A toaster's mains cord must not pull on its connections: the grip has to withstand 60 N along the cord. The cord is round, 6.5 mm in diameter, with a rubber sheath, and lies on a flat plastic floor. Two posts stand 14 mm apart, one on each side of it, with their tops 6.3 mm above the floor and pilot holes for 2.9 mm tapping screws with 5.5 mm heads. The part that closes over the cord touches its insulation, in warm air near mains wiring. Yearly need: 200,000.

A bar across the two posts does this with the screws already foreseen. It is injection moulded from flame-retardant polyamide 6, which is tough under screw heads and insulates if the sheath is damaged.

The bar is 22 × 8 mm and 2.5 mm thick, with 3.2 mm holes at 14 mm. Seated on the posts, it leaves 6.3 mm for a 6.5 mm cord, which alone grips little. A rib 2 mm wide and 1 mm deep therefore crosses the cord and leaves 5.3 mm, pressing 1.2 mm into the sheath. Its sides slope by 10°, so that it dents the rubber without cutting it.

The posts set the squeeze, so it doesn't depend on how hard the screws are driven. The 60 N pull is to be tested on samples.

CAD program (FreeCAD, mm):

```python
"""Cord clamp. Z = 0 is the bar's underside on the posts, 6.3 mm above the floor; the cord runs along X."""

import math

import FreeCAD as App
import Part
from FreeCAD import Vector

DRAFT = 1
CLEAR = 3.2
CORD_D = 6.5
CLAMP_PITCH = 14


def rounded_rect(x, y, r, z):
    """Wire of an x by y rectangle with corner radius r, centred on the Z axis."""
    cx, cy = x / 2 - r, y / 2 - r
    corners = [(cx, cy, 0), (-cx, cy, 90), (-cx, -cy, 180), (cx, -cy, 270)]
    arcs = [
        Part.makeCircle(r, Vector(px, py, z), Vector(0, 0, 1), a, a + 90)
        for px, py, a in corners
    ]
    edges = []
    for i, arc in enumerate(arcs):
        following = arcs[(i + 1) % 4]
        edges.append(arc)
        edges.append(Part.makeLine(arc.Vertexes[-1].Point, following.Vertexes[0].Point))
    return Part.Wire(edges)


def drafted_block(x, y, r, height, draft):
    """Rounded block from Z = 0 to Z = height, narrowing by draft degrees per side."""
    inset = abs(height) * math.tan(math.radians(draft))
    base = rounded_rect(x, y, r, 0)
    end = rounded_rect(x - 2 * inset, y - 2 * inset, r - inset, height)
    return Part.makeLoft([base, end], True, True)


body = drafted_block(8, CLAMP_PITCH + 8, 3, 2.5, DRAFT)

# The cord rib points down
rib = drafted_block(2, CORD_D, 0.5, -1, 10)

holes = [
    Part.makeCylinder(CLEAR / 2, 4.5, Vector(0, s * CLAMP_PITCH / 2, -1))
    for s in (-1, 1)
]

result = body.fuse(rib).cut(holes).removeSplitter()
Part.show(result)
```
